Spring-wire cord keepers on a power strip swing in small pivots on its front panel. Please design the pivot. A unit has four, so we need 80,000 a year.

The panel is 1 mm steel, powder coated, and may have a hole of any shape up to 3.2 mm across. Taking its front surface as datum, the wire's axis lies 6 mm out and runs parallel to the panel, lengthwise. The wire is 1.8 mm thick, and its end springs in sideways and turns there. Both pivots of a keeper must line up, and must stay so while the wire is swung.

An outlet flange starts 3.5 mm from the pivot's centre on one side, and the panel may end 3.5 mm away on the other. Behind the panel 10 mm is free. A hard tug on a cord pulls the pivot outward with 15 N. Indoor use.

At 80,000 a year a small headed post is cheaper than a turned one. Cold-heading steel C10C forms easily and rolls over without cracking; the post is blackened.

The post is 4 mm in diameter and 8.5 mm high. A 2.1 mm cross hole, 6 mm out, gives the wire 0.3 mm of play and leaves 0.95 mm of steel at each side and 1.45 mm above. The top edge is rounded by 0.5 mm.

A 2.3 mm square neck fills a square hole in the panel, so the post cannot turn and the two cross holes stay in line. The post's shoulder bears on the front. Behind, the tail is rolled out to a 3.4 mm head, 0.4 mm thick, which holds the 15 N pull easily. The tail is hollow, with a 1.4 mm bore, so it rolls over at a lower force than a solid one and spares the cross-drilled post.

The model, in CadQuery:

```python
"""Eye."""

import cadquery as cq

SHEET = 1
PIVOT_H = 6
EYE_D = 4
EYE_H = 8.5
EYE_HOLE = 2.1
EYE_SEAT = (2.3, 2.3, 0.3)  # a square neck fills this seat and lines the hole up
EYE_TAIL, EYE_BORE, EYE_HEAD = 2.2, 1.4, (3.4, 0.4)  # the tail is hollow, so that it rolls over before the eye is crushed


def rounded(width, height, radius, depth):
    return cq.Workplane("XY").rect(width, height).extrude(depth).edges("|Z").fillet(radius)


riveted = True

eye = cq.Workplane("XY").circle(EYE_D / 2).extrude(EYE_H).faces(">Z").edges().fillet(0.5)
eye = eye.union(rounded(*EYE_SEAT, -SHEET))

head_d, head_h = EYE_HEAD
end_d = head_d if riveted else EYE_TAIL
tail = (
    cq.Workplane("XY", origin=(0, 0, -SHEET))
    .circle(end_d / 2)
    .circle(EYE_BORE / 2)
    .extrude(-head_h * (head_d**2 - EYE_BORE**2) / (end_d**2 - EYE_BORE**2))
)
eye = eye.union(tail)

hole = cq.Workplane("YZ", origin=(0, 0, PIVOT_H)).circle(EYE_HOLE / 2).extrude(EYE_D, both=True)
eye = eye.cut(hole)

result = eye
```
